Four places in a gear hobbing machine need the same small part: something that fills a 15 mm gap on a 60 mm shaft and gives a hub a square face to sit against.

In three of them a retaining ring in a shaft groove stands on one side, about 3 mm proud of the shaft. The hub of a change gear or pulley, 100 to 120 mm across, bears on the other. In the fourth the part sits between the 90 mm hub of a bevel gear and the inner ring of a taper roller bearing.

The bevel gear gives the worst working load, 3.3 kN along the shaft. The part turns with the shaft, and must slide on from its end. The shaft measures 59.97 mm at the two change gears, and 60.015 mm at the pulley and the bevel gear, where it is ground to suit its bearings. We use 48 a year.

A retaining ring alone offers a hub only a narrow, interrupted edge. A plain ring between them spreads the contact and squares the hub up.

Bore and length follow from the shaft and the gap: 60.2 mm and 15 mm. A bore of exactly 60 mm would be 0.015 mm too small for the shaft at the pulley and the bevel gear, and would not slide on there. Opening it to 60.2 mm leaves about 0.2 mm of play and takes less than 1% off the face. I choose 85 mm outside, just inside the smallest hub, so that one size serves all four places. With 1.5 mm chamfers the flat face is 82 mm across, about 2,430 mm². Under 3.3 kN it carries 1.4 MPa, so strength decides nothing and plain C45 is enough without hardening.

The ring is turned and bored from bar. It has no key or set screw, because the parts on either side hold it.

The model, in build123d:

```python
"""Shaft collar."""

from build123d import *

COLLAR_L = 15
WASHER_D = 85
ADD = Mode.ADD
HERE = Location()


def each(value):
    return value if isinstance(value, list) else [value]


def outline(points):
    """A sketch through corners (u, v) or (u, v, radius); a negative radius is a chamfer of that size."""
    with BuildSketch(mode=Mode.PRIVATE) as sketch:
        Polygon(*[p[:2] for p in points], align=None)
        for u, v, r in (p for p in points if len(p) == 3 and p[2]):
            (fillet if r > 0 else chamfer)(sketch.vertices().sort_by_distance((u, v, 0))[0], abs(r))
    return sketch.sketch.face()


def turned(points, mode=ADD, places=HERE):
    """A half section (r, z) revolved about each place's z."""
    solid = Solid.revolve(Plane.XZ * outline(points), 360, Axis.Z)
    add([p * solid for p in each(places)], mode=mode)


def stepped(place, start, *steps, inside=0, lead_in=1.5):
    """A shaft or sleeve along the place's z from start, in steps (diameter, up to z), chamfered at both ends."""
    points, z = [], start
    for d, end in steps:
        points, z = points + [(d / 2, z), (d / 2, end)], end
    first, last = points[0][0], points[-1][0]
    turned([(inside / 2, start), (first - lead_in, start), (first, start + lead_in), *points[1:-1], (last, z - lead_in), (last - lead_in, z), (inside / 2, z)], places=place)


with BuildPart() as collar:
    stepped(HERE, -COLLAR_L, (WASHER_D, 0), inside=60.2)  # slides on where the shaft is ground to 60.015

result = collar.part
```
